- On a wound rotor, something must insulate the shaft between core and commutator, and set the distance between them.
- Datum: the core's coated end face, z = 0. The commutator's face comes to z = 16.25 and is pressed up to this part.
- Shaft seat: 9.04 mm across, knurled; the part slides over it.
- Coil ends, 0.63 mm thick, run lengthwise along its outside. The end turns above them begin at 13.1 mm diameter.
- Copper reaches about 115 °C; resin later fixes everything in place.
- It turns with the rotor at 2500 r/min. 20,000 a year.

A plain moulded tube, 16.25 mm long, is enough. Glass-filled PA6 of grade V0 insulates, stands the heat and doesn't give way when the commutator is pressed up to it.

The outside is 11.6 mm at the core end. Below the end turns that leaves (13.1 − 11.6) / 2 = 0.75 mm, so a 0.63 mm wire passes. The bore is 9.25 mm at its narrowest, 0.2 mm over the knurled seat, so the sleeve slides on by hand; the resin holds it later.

Both surfaces have 0.5° of draft in the same direction. The wall therefore stays at about 1 mm from end to end, and the part fills evenly and comes off its core pin. The wide end faces the core, where the gate is also placed.

The model, in CadQuery:

```python
"""Shaft sleeve."""

from math import radians, tan
import cadquery as cq

COAT_T = 0.25
SLEEVE_BORE, SLEEVE_D, SLEEVE_DRAFT = 9.25, 11.6, 0.5
BAR_L = 11
BAR_T = 1
BAR_BEND_R = 0.8
TANG_NECK = 0.2
HOOK_FACE = BAR_L + TANG_NECK + BAR_BEND_R + BAR_T
Z_CORE = -102
Z_BARS = -131.5
SLEEVE_L = Z_CORE - COAT_T - (Z_BARS + HOOK_FACE)


def lean(height, angle):
    return height * tan(radians(angle))


taper = lean(SLEEVE_L, SLEEVE_DRAFT)
sleeve = (
    cq.Workplane("XZ")
    .polyline([
        (SLEEVE_BORE / 2 + taper, 0),
        (SLEEVE_D / 2, 0),
        (SLEEVE_D / 2 - taper, SLEEVE_L),
        (SLEEVE_BORE / 2, SLEEVE_L),
    ])
    .close()
    .revolve(360, (0, 0, 0), (0, 1, 0))
)

result = sleeve
```
